Our bench top is made of strips 1400 mm long, laid side by side at 80 mm pitch and 20 mm thick. Fixtures must clamp anywhere along them with M6 nuts for 8 mm slots, at 40 mm pitch across the top. You are designing the strip that lies under an edge of the robot's foot.

Origin: middle of the strip, seen from above. Steel sleeves of 18 mm diameter stand up through it at x = ±120, y = -20, and end flush with its top. They carry the robot's bolts, so the strip must not touch them. The strip is held down by M4 rivet nuts in the frame at (-680, -20) and (680, 20). Their heads are 6.9 mm wide and stand 0.5 mm proud. Nothing may stick out above the top. A bought plastic cap closes each end: its two ribbed pegs press 8 mm deep into 5 mm holes at y = ±20, 5.2 mm above the underside. 600 a year.

Slots along the whole length call for an extrusion, so this is a hollow 6063-T6 section, sawn and drilled. It is 79.5 mm wide at the 80 mm pitch; the 0.5 mm gap absorbs scatter in the section.

Two top slots lie 20 mm either side of the middle, which gives the 40 mm pitch across neighbouring strips. The hold-down points lie on these slots. An M4 cap head, 7 mm wide, drops through the 8 mm mouth and bears on the slot's floor, 9 mm down, below the surface. The 5 mm screw holes widen to 9 mm underneath, over the rivet nuts' heads.

At x = ±120, y = -20 there are 21 mm holes. They leave 1.5 mm round each sleeve, so the robot's clamping force bypasses the thin walls.

CAD program (CadQuery, mm):

```python
"""Robot plank."""

import cadquery as cq

ARM_AT = (0, 80)
ADAPTER_BOLTS = [(u, v) for u in (-100, 100) for v in (-120, 120)]
FRAME_X = 700
TUBE = 40
POST_X = FRAME_X - TUBE / 2
PLANK = 80
PLANK_GAP = 0.5
PLANK_THICK = 20
SLEEVE_WAY = 21
PLANK_HOLE = 5
PLANK_SCREWS = [(-POST_X, -20), (POST_X, 20)]
ARM_BOLTS = [(ARM_AT[0] + v, ARM_AT[1] - u) for u, v in ADAPTER_BOLTS]
SLOT, SLOT_PITCH, PORT = [(4, -1), (4, 2), (8.25, 2), (8.25, 4.6), (3.9, 9)], 40, 5
PLANK_PORTS, PLANK_WALL = [(-SLOT_PITCH / 2, 5.2), (SLOT_PITCH / 2, 5.2)], 1.2


def t_slot(u, v, turn, grow=0.0):
    """A slot whose mouth is at (u, v), and which goes in along +v before it is turned."""
    half = [(SLOT[2][0], -1)] + SLOT[3:] if grow else SLOT
    corners = half + [(-a, b) for a, b in half[::-1]]
    slot = (
        cq.Workplane("YZ")
        .transformed(offset=(u, v, 0), rotate=(0, 0, turn))
        .polyline(corners)
        .close()
    )
    if grow:
        slot = slot.offset2D(grow, "intersection")
    return slot.extrude(FRAME_X, both=True)


def make_edge_plank():
    slots = [
        (-SLOT_PITCH / 2, PLANK_THICK, 180),
        (SLOT_PITCH / 2, PLANK_THICK, 180),
        (0, 0, 0),
        (-PLANK / 2, PLANK_THICK / 2, -90),
        (PLANK / 2, PLANK_THICK / 2, 90),
    ]
    middle = (0, 0, PLANK_THICK / 2)

    voids = cq.Workplane("XY", origin=middle).box(
        2 * FRAME_X, PLANK - 2 * 10.6, PLANK_THICK - 2 * PLANK_WALL
    )
    for slot in slots[:3]:
        voids = voids.cut(t_slot(*slot, grow=PLANK_WALL))
    for u, _ in PLANK_PORTS:
        voids = voids.cut(cq.Workplane("XY", origin=(0, u, 5)).box(2 * FRAME_X, 8, 10))
    voids = voids.cut(cq.Workplane("XY", origin=middle).box(2 * FRAME_X, 1.6, PLANK_THICK))

    plank = (
        cq.Workplane("XY", origin=middle)
        .box(2 * FRAME_X, PLANK - PLANK_GAP, PLANK_THICK)
        .edges("|X")
        .fillet(0.8)
    )
    for slot in slots:
        plank = plank.cut(t_slot(*slot))
    ports = cq.Workplane("YZ").pushPoints(PLANK_PORTS).circle(PORT / 2).extrude(FRAME_X, both=True)
    return plank.cut(voids).cut(ports)


SLOT_FLOOR, NUT_SINK = PLANK_THICK - SLOT[-1][1], 9


def make_plank():
    """A screw at each end goes down through a slot's floor"""
    screw = (
        cq.Workplane("XZ")
        .polyline(
            [
                (0, 0),
                (NUT_SINK / 2, 0),
                (PLANK_HOLE / 2, (NUT_SINK - PLANK_HOLE) / 2),
                (PLANK_HOLE / 2, SLOT_FLOOR),
                (0, SLOT_FLOOR),
            ]
        )
        .close()
        .revolve(360, (0, 0, 0), (0, 1, 0))
    )
    plank = make_edge_plank()
    for x, y in PLANK_SCREWS:
        plank = plank.cut(screw.translate((x, y, 0)))
    return plank


sleeve_ways = (
    cq.Workplane("XY")
    .pushPoints([(x, -SLOT_PITCH / 2) for x in sorted({x for x, _ in ARM_BOLTS})])
    .circle(SLEEVE_WAY / 2)
    .extrude(PLANK_THICK)
)

result = make_plank().cut(sleeve_ways)
```
